- A drone's arming switch sits on the outside of its body, where a hand or a strap could knock the lever over. This part shields the lever on one side and sits under the switch's nut.
- Datum: the switch's axis on the panel's face. The flat seat reaches from −13 to +11 mm along x and 7.5 mm either way across it.
- The switch has a 6 mm threaded bushing, 6 mm proud of the panel, and a nut 8 mm across flats and 2 mm high. The part is also glued to the panel, so that a knock can't turn it about the bushing.
- The lever ends 15 mm from the panel and moves along x. The shield belongs on the −x side.
- A gloved finger must still reach the lever.
- Outdoor use; 100 a year.

The bushing has only 6 mm of thread, so the base is a washer just 1 mm thick. With the 2 mm nut on it, 3 mm of thread remain. Its outline, 22 × 13.5 mm, stays inside the flat seat, and the hole is 6.2 mm.

The shield is a block 5.4 × 11.5 mm that stands 15 mm above the washer. Its top is then 16 mm from the panel, 1 mm past the lever's tip. A block 10 mm high would end 4 mm below the tip, and a strap or a hand that slides over it toward +x would still catch the tip and could throw the switch. A gloved finger and thumb take the lever by its two open flanks. The block starts 6.5 mm from the axis, which lets the nut's corners turn past with 1.9 mm to spare, and a deep 8 mm socket up to 12.5 mm across fits over the lever. At 5.5 mm the nut would still turn, but the socket wouldn't fit. The washer's +x end stays bare: a peg 1.5 mm high there would lift an open spanner until it gripped just the top 0.5 mm of the nut.

At 100 a year I print it in PA12. The block also has a shallow slot in its top.

CAD program (FreeCAD, mm):

```python
"""Switch guard. A tab washer under the arming switch's nut, with a finger guard beside the lever."""

import FreeCAD as App
import Part
from FreeCAD import Vector

SWITCH_HOLE = 6.2
GUARD_T = 1


def round_corners(solid, radius):
    """Fillet the upright edges of a prism."""
    upright = [e for e in solid.Edges if abs(e.Vertexes[0].Z - e.Vertexes[1].Z) > 0.5]
    return solid.makeFillet(radius, upright)


points = [(-12, -6.5), (3, -6.5), (10, -1), (10, 3), (3, 7), (-12, 7)]
outline = Part.makePolygon([Vector(x, y, 0) for x, y in points + points[:1]])
washer = round_corners(Part.Face(outline).extrude(Vector(0, 0, GUARD_T)), 1.5)
washer = washer.cut(Part.makeCylinder(SWITCH_HOLE / 2, GUARD_T + 2, Vector(0, 0, -1)))

# The guard ends past the lever's tip, and leaves room for a deep socket on the nut
guard = Part.makeBox(5.4, 11.5, 15, Vector(-9.2 - 5.4 / 2, 0.5 - 11.5 / 2, GUARD_T))
guard = washer.fuse(round_corners(guard, 1.5)).removeSplitter()

# Slot in the guard's top, 6.5 long and 2.4 wide
x, y, z = -9.2, -0.5, GUARD_T + 15 - 3
r = 2.4 / 2
h = 6.5 / 2 - r
a = Vector(x + r, y - h, z)
b = Vector(x + r, y + h, z)
c = Vector(x - r, y + h, z)
d = Vector(x - r, y - h, z)
slot = Part.Wire([
    Part.LineSegment(a, b).toShape(),
    Part.Arc(b, Vector(x, y + h + r, z), c).toShape(),
    Part.LineSegment(c, d).toShape(),
    Part.Arc(d, Vector(x, y - h - r, z), a).toShape(),
])
guard = guard.cut(Part.Face(slot).extrude(Vector(0, 0, 3 + 1)))

result = guard
Part.show(result)
```
